- A metal bracket enters a plastic camera housing through a slot in its side. This part seals the bracket in that slot.
- Datum: the housing's open edge, where a foam gasket and a lid close it later.
- The bracket is 24 mm wide and reaches 22 mm in from that edge, with square corners.
- The slot is 24 mm deep and centred on the bracket: 28 mm wide at its closed end and 31 mm at the open edge. The housing's wall there is 2.5 mm thick.
- The seal goes in from the open edge before the housing slides over the bracket. It must stay put meanwhile.
- IP54, 0 to 50 °C, no load but its own squeeze.
- One per robot, 800 a year.

The bracket touches the slot on three sides only, since the lid's gasket closes the fourth. That makes the seal a U, open toward the lid, with ends level with the housing's edge so that the foam can press on them.

The inside of the U is 23 mm wide for the 24 mm bracket, which presses 0.5 mm into each side. In the slot the rubber is 2.5 mm thick at the closed end and grows to 4 mm at the open one, so the squeeze is 20 to 12%.

A groove along the outside of the U takes the edge of the housing's wall. Its lips reach 2 mm over the plastic on both faces and hold the seal while the housing slides on. The legs lean with the slot, so the U slips in easily and tightens only at the end.

Silicone is soft enough to follow the square corners. The groove calls for a moulded part; a die can't cut it from sheet.

The part in FreeCAD (millimetres):

```python
"""Camera saddle. Seals the shell to the bracket's foot, which squeezes it by 12 to 20%.

The shell is the camera housing without its lid. Its open edge lies at z = 12, the slot runs from there toward +z, and the bracket enters toward -y.
"""

import FreeCAD as App
import Part
from FreeCAD import Vector
from math import radians, tan


class END:
    camera_flat = 42


class CAMERA:
    y, width, depth, corner = -79, 78, 66, 26
    taper, split, front, wall = 2, 12, 103, 2.5
    bar_width, foot = 24, 34


class SADDLE:
    web, flare, squeeze, lip = 2, 1.5, 0.5, 2
    faces = (-45, -50.5)


def outline(points):
    """A closed face through points."""
    return Part.Face(Part.makePolygon([*points, points[0]]))


def foot_outline(wider, y, flare=0):
    """The bracket's foot seen along y, and so much more on its three sides."""
    half, top = CAMERA.bar_width / 2 + wider, CAMERA.foot + wider
    return outline([Vector(-half - flare, y, CAMERA.split), Vector(half + flare, y, CAMERA.split),
                    Vector(half, y, top), Vector(-half, y, top)])


def camera_shell():
    """The shell's wall on the bracket's side, as far as the rounded corners next to the foot, with the slot for the saddle."""
    half = CAMERA.width / 2 - CAMERA.corner  # the flat part of the wall
    outside = CAMERA.y + CAMERA.depth / 2
    inside = outside - CAMERA.wall
    axis_y = outside - CAMERA.corner
    lean = (CAMERA.front - CAMERA.split) * tan(radians(CAMERA.taper))
    section = outline([Vector(-half, inside, CAMERA.split), Vector(-half, outside, CAMERA.split),
                       Vector(-half, outside - lean, CAMERA.front), Vector(-half, inside - lean, CAMERA.front)])
    flat = section.extrude(Vector(2 * half, 0, 0))
    left = section.revolve(Vector(-half, axis_y, 0), Vector(0, 0, 1), 30)
    right = section.translated(Vector(2 * half, 0, 0)).revolve(Vector(half, axis_y, 0), Vector(0, 0, -1), 30)
    wall = flat.multiFuse([left, right]).removeSplitter()
    slot = foot_outline(SADDLE.web, -END.camera_flat, SADDLE.flare).extrude(Vector(0, -15, 0))
    return wall.cut(slot)


def saddle_skin():
    """Its groove takes the edge of the shell's slot."""
    outside, inside = SADDLE.faces
    skin = foot_outline(SADDLE.web + SADDLE.lip, outside, SADDLE.flare).extrude(Vector(0, inside - outside, 0))
    return skin.cut(camera_shell())


def saddle_room():
    outside, inside = SADDLE.faces
    return foot_outline(-SADDLE.squeeze, outside).extrude(Vector(0, inside - outside, 0))


saddle = saddle_skin().cut(saddle_room()).removeSplitter()

result = saddle
Part.show(result)
```
